The control face of a robot's portable console, inside a carrying case. Datum: panel centre, x right, y away from the operator, in mm.

- Case: opening 323 × 238, corner radius 20.5; M4 inserts on 296 × 211.
- Screen at (-22, 40): body 173.6 × 107.6, four M3 screws on 184 × 65, from above.
- Gauge at (120, 12): body 49.6 × 21.6, M3 screws 29.5 to each side.
- Joysticks at (-98, -66) and (92, -66): 54 diameter, flange 3 below the panel's top, four M3 threads on 50 × 45.
- Threaded fittings: 22 at (120, 62); 16 at (120, -24); 12 at (-139, -40) and (35, -100); 6 at (-35, -100), (0, -100), (-139, -6) and (-139, 40).
- Gloved hands, rain, no glare.
- 100 a year.

The panel is flat and full of cut-outs, so it is laser-cut from 3 mm 6061 sheet. A moulded panel would need a tool for 100 pieces a year. Black anodising keeps glare down and cannot peel at the edges.

It measures 317 × 232 mm with 17.5 mm corners, which leaves 3 mm all round in the case. Four 4.5 mm holes take the M4 screws.

The 3 mm gap holds a 4 mm closed-cell silicone sponge cord, glued round the panel's edge and squeezed to 3 mm against the case. A panel 5 mm larger each way would still drop in, but its 0.5 mm gap has no room for a seal, and rain would run through it to the electronics beneath. The flanges of screen, gauge, joysticks and all eight threaded fittings are bedded in silicone, and so are the heads of all screws, the four M4 ones included; at the joysticks it also fills the 0.25 mm gap round their bodies. None of this stops water that comes through a fitting itself, so sealed types are asked of the designer who chooses them.

The joysticks' flanges lie 3 mm below the top, which fixes the thickness. Their own threads take the screws, so the panel has 3.4 mm clearance holes there and a 54.5 mm opening. Screen and gauge sit on top and have no threads, so their six M3 holes are tapped in the panel: 3 mm gives six turns. Their windows are 174 × 108 and 50 × 22 mm, 0.2 mm clear on each side. The round fittings have clearance holes and their own nuts.

CAD program (CadQuery, mm):

```python
"""Console panel."""

import cadquery as cq

SHEET = 3
PANEL = (317, 232)  # leaves 3 all round in the case, for a 4 mm sponge cord glued to the edge
PANEL_SCREWS = (296, 211)
SCREEN_AT = (-22, 40)
STICKS = [(-98, -66), (92, -66)]
CONSOLE_STOP = (120, 62)
SCREEN_CUT = (174, 108)
GAUGE_CUT = (50, 22)
SCREEN_SCREWS, GAUGE_SCREWS, STICK_SCREWS, STICK_D = (184, 65), [(-29.5, 0), (29.5, 0)], (50, 45), 54
GAUGE_AT, BUTTON_AT, CONSOLE_AERIALS = (120, 12), (120, -24), [(-139, -6), (-139, 40)]
SELECTOR_AT = (-139, -40)  # gives the right stick to the robot's water cannon or to its camera
TOGGLES, CONSOLE_CHARGER = {"Jet switch": (-35, -100), "Lamp switch": (0, -100)}, (35, -100)
CLEAR = {3: 3.4, 4: 4.5, 5: 5.5, 6: 6.6, 8: 9, 10: 11, 12: 12.5, 16: 16.5, 22: 22.5}


def grid(w, h, centre=(0, 0)):
    return [(centre[0] + i * w / 2, centre[1] + j * h / 2) for i in (-1, 1) for j in (-1, 1)]


def rounded_plate(size, radius, centre=(0, 0)):
    return (
        cq.Workplane("XY")
        .box(*size, SHEET, centered=(True, True, False))
        .edges("|Z")
        .fillet(radius)
        .translate((*centre, 0))
    )


BEZEL_SCREWS = grid(*SCREEN_SCREWS, SCREEN_AT) + [(GAUGE_AT[0] + x, GAUGE_AT[1] + y) for x, y in GAUGE_SCREWS]

result = (
    rounded_plate(PANEL, 17.5)
    .cut(rounded_plate(SCREEN_CUT, 2, SCREEN_AT))
    .cut(rounded_plate(GAUGE_CUT, 2, GAUGE_AT))
    .faces(">Z")
    .workplane(origin=(0, 0, SHEET))
    .pushPoints(STICKS)
    .hole(STICK_D + 0.5)
    .pushPoints([p for stick in STICKS for p in grid(*STICK_SCREWS, stick)])
    .hole(CLEAR[3])
    .pushPoints([SELECTOR_AT, CONSOLE_CHARGER])
    .hole(CLEAR[12])
    .pushPoints([CONSOLE_STOP])
    .hole(CLEAR[22])
    .pushPoints([BUTTON_AT])
    .hole(CLEAR[16])
    .pushPoints([*CONSOLE_AERIALS, *TOGGLES.values()])
    .hole(CLEAR[6])
    .pushPoints(grid(*PANEL_SCREWS))
    .hole(CLEAR[4])
    .pushPoints(BEZEL_SCREWS)
    .hole(3)
)
```
